The left landing leg of a drone swings on this bracket, driven by an actuator. Datum: hinge axis along y, x outward, z up, nose toward −y; mm.
- Belly plate: underside at z = 19, M4 threads at x −26 and −9, y ±25.
- Leg tongue 24 wide, centred; 24.5 from the hinge it widens to a sleeve 36 deep along y. It swings 60° outward, and the tongue then rises beside the plate's edge at x = −3.
- Flanged bushes, 7 long with 1 mm flanges inside: outside diameter 12 at the front, 14 at the rear.
- Actuator on the rear: two M4 screws at (x, z) = (−15.0, −1.3) and (8.6, −12.3).
- A 5 × 40 stop pin at (−13.0, −20.9) meets the leg at both ends of travel.
- A battery slides past at x = −33.8.
- Ground load at 35 kg: 172 N up, 145 outboard, so 25 N m on the locked actuator.
- Outdoors; 150 a year.

On the ground the actuator holds 25 N m, which reaches the bracket as about 960 N at each of its two screws, 26 mm apart. The threads need strong metal in a thin cheek, so the clevis is milled from 7075 and anodised.

Two 6 mm cheeks stand 26.2 mm apart: the 24 mm tongue, two 1 mm flanges and 0.2 mm play. Six millimetres is also the bushes' length behind the flange. A 1 mm chamfer inside each seat clears the bend under the flange.

The cheeks' lower outer corners have a radius of 8 mm. They reach 23.58 mm from the hinge, so the swinging sleeve passes them with 0.9 mm to spare. With a radius of 6 mm they would reach 24.43 mm and leave only 0.07 mm. Milling tolerances and play in the bushes can use that up, and the leg could then catch in mid-swing.

The top is a 6 mm flange, 62 mm long, so its four screws sit outside the cheeks where a key reaches them. Between the cheeks it is cut away from x = −8 outward, to let the raised tongue in. The stop pin's hole runs through both cheeks, 0.03 mm tight, and supports the pin on each side of the leg. The inner edge at x = −32 clears the battery.

The part in build123d (millimetres):

```python
"""Leg clevis."""

from build123d import *

SEAM_Z = 494
BELLY = -94
PLATE_T = 5
PLATE_EAR_X = 84
PLATE_Z = BELLY - PLATE_T
DOWEL_PRESS = 0.03
HINGE_X = 87
HINGE_Z = 376
SLEEVE_LEAN = 29
TONGUE_W = 24
LEG_JOURNALS = (10, 12)
BUSH_WALL = 1
ACTUATOR_LEAN = -115
ACTUATOR_SCREWS = [(7.5, -13), (7.5, 13)]
STOP_AT = (-21.5, -12)
STOP_D = 5
CHEEK_T, CHEEK_GAP = 6, TONGUE_W + 2 * BUSH_WALL + 0.2
CLEVIS_X0, CLEVIS_X1, CLEVIS_L, CLEVIS_T = -32, PLATE_EAR_X - HINGE_X, 62, 6
CLEVIS_TOP = SEAM_Z + PLATE_Z - HINGE_Z
CLEVIS_SCREWS = [(x, y) for x in (-26, -9) for y in (-25, 25)]
DOWN = (Align.CENTER, Align.CENTER, Align.MAX)


def turned(point, angle):
    return tuple(Vector(*point).rotate(Axis.Z, angle))[:2]


def outline(corners, plane=Plane.XY):
    """A face through corners (u, v) or (u, v, radius)."""
    if sum(a[0] * b[1] - b[0] * a[1] for a, b in zip(corners, corners[1:] + corners[:1])) < 0:
        corners = corners[::-1]
    face = Face(Wire.make_polygon([c[:2] for c in corners]))
    for u, v, *radius in corners:
        if radius and radius[0]:
            face = face.fillet_2d(radius[0], [face.vertices().sort_by_distance((u, v, 0))[0]])
    return plane * face


def oblong(x0, x1, y0, y1, radius=0, plane=Plane.XY):
    return outline([(x0, y0, radius), (x1, y0, radius), (x1, y1, radius), (x0, y1, radius)], plane)


CLEVIS_W = CHEEK_GAP + 2 * CHEEK_T
BUSH_SEATS = [d + 2 * BUSH_WALL for d in LEG_JOURNALS]
ACTUATOR_TAPS = [turned(place, ACTUATOR_LEAN) for place in ACTUATOR_SCREWS]
STOP_HOLE = turned(STOP_AT, SLEEVE_LEAN)
CHEEK = [(CLEVIS_X0, CLEVIS_TOP), (CLEVIS_X0, 8, 6), (-18, -30, 6), (22.5, -15.5, 8), (CLEVIS_X1 + 6, CLEVIS_TOP, 3)]  # the 8 mm corner clears the swinging sleeve

with BuildPart() as clevis:
    extrude(outline(CHEEK, Plane.XZ), CLEVIS_L / 2, both=True)
    with Locations(*[(0, y, CLEVIS_TOP - CLEVIS_T) for y in (-CLEVIS_W / 2 - CHEEK_GAP / 2, 0, CLEVIS_W / 2 + CHEEK_GAP / 2)]):
        Box(100, CHEEK_GAP, 100, align=DOWN, mode=Mode.SUBTRACT)
    extrude(oblong(CLEVIS_X1 - 5, 40, -CHEEK_GAP / 2, CHEEK_GAP / 2, 8.5), 30, mode=Mode.SUBTRACT)  # room for the raised tongue
    with Locations(*[(x, y, CLEVIS_TOP) for x, y in CLEVIS_SCREWS]):
        Hole(2.25, CLEVIS_T)
    for seat, side in zip(BUSH_SEATS, (-1, 1)):  # the chamfer clears the bend under the bush's flange
        with Locations(Location((0, side * CHEEK_GAP / 2, 0), (side * 90, 0, 0))):
            CounterSinkHole(seat / 2, seat / 2 + BUSH_WALL, CHEEK_T, 90)
    with Locations(*[Location((x, CLEVIS_W / 2, z), (-90, 0, 0)) for x, z in ACTUATOR_TAPS]):
        Hole(2, CHEEK_T)
    with BuildSketch(Plane.XZ):
        with Locations(STOP_HOLE):
            Circle((STOP_D - DOWEL_PRESS) / 2)
    extrude(amount=CLEVIS_W, both=True, mode=Mode.SUBTRACT)

result = clevis.part
```
